- Closes the port through which a water pump is filled; a fitter opens it with a spanner at every priming.
- Port: G1/4 thread (13.16 x 1.337) in an iron casing, threaded 13 deep, with a flat seat 20 across.
- Beside the port the casing's outlet neck slopes up and away at about 45 degrees; 3 above the seat it is only 11 from the port's axis. The spanner has to clear it.
- Between plug and seat lies a flat copper ring, 13.2 x 16 x 1.5, which has to be centred and fully covered.
- Pressure 10 bar, 15 on test; tightened to 15 N m.
- Wet, outdoors, and must still come out after years.
- 4,000 a year.

The plug must not rust into an iron thread, so it is brass, turned from 16 mm hexagon bar; the flats come with the bar.

Under the hexagon the corners are turned away to a round face 16 across, the same as the copper ring, so the ring is pressed evenly all round. A plain spigot 0.8 long at the full 13.16 holds the ring central. Behind it a relief 2 wide lets the threading tool run out.

The stud is 12 long. Less the ring, it reaches 10.5 into the port and cannot bottom in 13 of thread. The relief is the weakest section, 11.16 across: 15 N m pulls about 5.7 kN, or 58 MPa, which brass carries. The head is 20 tall, chamfered at both ends. On the ring its top stands 21.5 above the seat; a spanner that reaches 20 out from the axis clears the neck from 12 up, which leaves about 9 of the flats to grip.

The model, in build123d:

```python
"""Fill plug."""

from build123d import *

PLUG_D = 13.16
PLUG_AF = 16
PLUG_THREAD = 12
PLUG_RELIEF = 2
FILL_HEAD = 20
PLUG_SPIGOT, PLUG_CHAMFER = 0.8, 1.2  # a short spigot centres the copper ring under a round face as wide as the flats


def outline(points):
    """A polygon; a third number rounds its corner."""
    with BuildSketch() as flat:
        Polygon(*[p[:2] for p in points], align=None)
        for u, v, *blend in points:
            if blend:
                fillet(flat.vertices().sort_by_distance((u, v, 0))[0], blend[0])
    return flat.sketch


def turned(profile, arc=360):
    with BuildPart() as body:
        with BuildSketch(Plane.XZ):
            add(outline(profile))
        revolve(axis=Axis.Z, revolution_arc=arc)
    return body.part


head = FILL_HEAD

r, flats, start = PLUG_D / 2, PLUG_AF / 2, -PLUG_SPIGOT - PLUG_RELIEF
with BuildPart() as part:
    with BuildSketch():
        RegularPolygon(flats, 6, major_radius=False)
    extrude(amount=head)
    add(turned([(0, 0), (flats, 0), (flats + 2, PLUG_CHAMFER), (flats + 2, head - PLUG_CHAMFER), (flats, head), (0, head)]), mode=Mode.INTERSECT)
    add(turned([(0, 0), (r, 0), (r, -PLUG_SPIGOT), (r - 1, -PLUG_SPIGOT), (r - 1, start), (r, start), (r, 1 - PLUG_THREAD), (r - 1, -PLUG_THREAD), (0, -PLUG_THREAD)]))

result = part.part
```
